- Carries the bearings of a valve's hand drive above the bonnet, on the air side, and covers the stem. 500 a year.
- Datum: the bonnet's outer face, on the stem's axis.
- Bonnet: four M4 threads at ±19, ±9 mm, for socket screws with 7 mm heads that are tightened with the drive in place.
- Guide bush: 26.9 mm across, from 28 to 51 mm. This part centres on it, but must be able to shift slightly until the nut has lined up with the stem.
- Bearing block: its flange, 50.8 mm across, rests at 58.5 mm. Its 37.95 mm spigot reaches down to 55.5, and four M3 screws hold it on a 43 mm circle.
- The nut's collar turns inside, 34 mm across, down to 51.5 mm.
- Room: 61 mm across.
- Load: with 2 N m on the knob and the gate blocked, the drive pulls away from the bonnet with 1.5 kN.
- Stays below 60 °C.

On the air side, below 60 °C, aluminium is light and strong enough. The housing is turned from 6061-T6 and black anodised, with the fits masked.

- **Neck:** 32 mm outside and 27 mm inside. It leaves the M4 heads 1.5 mm of room, and the pull stresses it to only 1,500/232 = 6.5 MPa.
- **Foot:** 49 mm across and 5.7 mm thick, just wide enough to carry the M4 heads.
- **Cone:** the body widens only above 18.5 mm, which leaves about 22 mm over the foot for placing the screws and turning a key.
- **Lining up:** the 27 mm bore has 0.05 mm a side on the bush, and the screw holes are 4.5 mm. The housing can settle before its screws are tightened.
- **Top:** a 38 mm cavity takes the block's spigot and clears the turning collar by 2 mm a side. The 50.8 mm outside matches the block and leaves a 6.4 mm wall for the M3 threads.

CAD program (OpenSCAD, mm):

```openscad
// Housing.

$fn = 180;

eps = 0.01;

EDGE = 0.5;  // chamfers
BREAK = 0.3;
CLEAR = 4.5;  // drills for screws: M4 clearance, M3 core
CORE = 2.5;
ACT_D = 50.8;
FOOT_D = 49;
FOOT_T = 5.7;
NECK_D = 32;
NECK_TOP = 18.5;
CONE_TOP = 37;
HOUSING_H = 58.5;
BLEND_R = 10;
FOOT_X = 19;
FOOT_Y = 9;
BLOCK_CIRCLE = 43;
FOOT_BOLTS = [for (i = [-1, 1], j = [-1, 1]) [i * FOOT_X, j * FOOT_Y]];
BLOCK_BOLT = 3;
BLOCK_TAP = 8;
BLOCK_DRILL = 10;
BLOCK_BOLTS = [for (a = [45 : 90 : 315]) BLOCK_CIRCLE / 2 * [cos(a), sin(a)]];
CAVITY_D = 38;
CAVITY_Z = 42;
NECK_BORE = 27;

// A turned half section from [diameter, height, corner]:
// a positive corner is a fillet radius, a negative one a chamfer.
function section(steps) = [for (s = steps) [s[0] / 2, s[1], s[2]]];

HOUSING_SECTION = section([
    [NECK_BORE, 0, -EDGE],
    [FOOT_D, 0, -BREAK],
    [FOOT_D, FOOT_T, -BREAK],
    [NECK_D, FOOT_T, 1],
    [NECK_D, NECK_TOP, BLEND_R],
    [ACT_D, CONE_TOP, BLEND_R],
    [ACT_D, HOUSING_H, -BREAK],
    [CAVITY_D, HOUSING_H, -EDGE],
    [CAVITY_D, CAVITY_Z, 1],
    [NECK_BORE, CAVITY_Z, 0]
]);

function xy(c) = [c[0], c[1]];
function unit(v) = v / norm(v);

// Points that replace corner p, with u and v the directions to its neighbours.
function corner(p, u, v, size) =
    size == 0 ? [p] :
    size < 0 ? [p - size * u, p - size * v] :
    fillet(p, u, v, size);

function fillet(p, u, v, r) =
    let (
        half = acos(u * v) / 2,
        centre = p + unit(u + v) * r / sin(half),
        from = p + u * r / tan(half) - centre,
        to = p + v * r / tan(half) - centre,
        start = atan2(from[1], from[0]),
        turn = atan2(to[1], to[0]) - start,
        sweep = turn - 360 * round(turn / 360),
        n = ceil($fn * abs(sweep) / 360)
    )
    [for (i = [0 : n]) centre + r * [cos(start + sweep * i / n), sin(start + sweep * i / n)]];

module outline(corners) {
    n = len(corners);
    polygon([
        for (i = [0 : n - 1])
            let (
                p = xy(corners[i]),
                u = unit(xy(corners[(i + n - 1) % n]) - p),
                v = unit(xy(corners[(i + 1) % n]) - p)
            )
            each corner(p, u, v, corners[i][2])
    ]);
}

module turned(half_section) {
    rotate_extrude() outline(half_section);
}

module housing() {
    difference() {
        turned(HOUSING_SECTION);

        for (p = FOOT_BOLTS)
            translate([p[0], p[1], -eps])
                cylinder(d = CLEAR, h = FOOT_T + 2 * eps);

        for (p = BLOCK_BOLTS) {
            translate([p[0], p[1], HOUSING_H - BLOCK_TAP])
                cylinder(d = BLOCK_BOLT, h = BLOCK_TAP + eps);
            translate([p[0], p[1], HOUSING_H - BLOCK_DRILL])
                cylinder(d = CORE, h = BLOCK_DRILL + eps);
        }
    }
}

housing();
```
